A starter pinion runs on the shaft's 11 mm journal for a few seconds after each engine start. Two of these bearings carry it, so 100,000 are needed a year.
- Seat: 13 mm bore in a hardened steel pinion 26 mm long, one bearing from each end, with a grease space between them.
- Play on the journal after fitting: 0.03 to 0.08 mm.
- Load: up to 5.4 kN on the front one at peak torque, when pinion and shaft turn together. Only light load while they slip.
- No servicing for 10,000 starts; −30 to 110 °C.
- The bearing must stay in its seat without other parts.

The load comes while nothing slips, and the slipping comes with little load. That suits a plain bush of sintered bronze filled with oil, which also needs no service. On 9.6 mm of straight bore, 5.4 kN gives 5,400 / (9.6 × 11) = 51 MPa, high but standing still.

The outside is 13.05 mm, a 0.05 mm press fit. I expect it to close the 11.1 mm bore to about 11.05 mm, near the middle of the allowed play; a trial fit must confirm that. The wall is just under 1 mm. At 10 mm long, two bushes leave several millimetres of the pinion's bore for grease.

The shape is one plain outline that a die can press. Each end is chamfered, and each chamfer ends in a 0.2 mm flat, so that the punch has no feather edge. After sintering, the outside and the bore are sized in one stroke, in a die with a core rod, and then the bush is filled with oil. Neither is ground, as grit would stay in the pores and wear the journal.

The part in FreeCAD (millimetres):

```python
"""Bush."""

import FreeCAD as App
import Part
from FreeCAD import Vector

BUSH_SEAT, BUSH_TIGHT, BUSH_BORE, BUSH_L, LAND = 13, 0.05, 11.1, 10, 0.2

wall = (BUSH_SEAT + BUSH_TIGHT - BUSH_BORE) / 2
r_in = BUSH_BORE / 2
r_out = r_in + wall

# each chamfer ends in a flat, which spares the punch
section = [
    Vector(r_in, 0, LAND),
    Vector(r_in + LAND, 0, LAND),
    Vector(r_in + 2 * LAND, 0, 0),
    Vector(r_out - 2 * LAND, 0, 0),
    Vector(r_out - LAND, 0, LAND),
    Vector(r_out, 0, LAND),
    Vector(r_out, 0, BUSH_L - LAND),
    Vector(r_out - LAND, 0, BUSH_L - LAND),
    Vector(r_out - 2 * LAND, 0, BUSH_L),
    Vector(r_in + 2 * LAND, 0, BUSH_L),
    Vector(r_in + LAND, 0, BUSH_L - LAND),
    Vector(r_in, 0, BUSH_L - LAND),
]
profile = Part.Face(Part.makePolygon(section + section[:1]))
bush = profile.revolve(Vector(0, 0, 0), Vector(0, 0, 1), 360)

result = bush
Part.show(result)
```
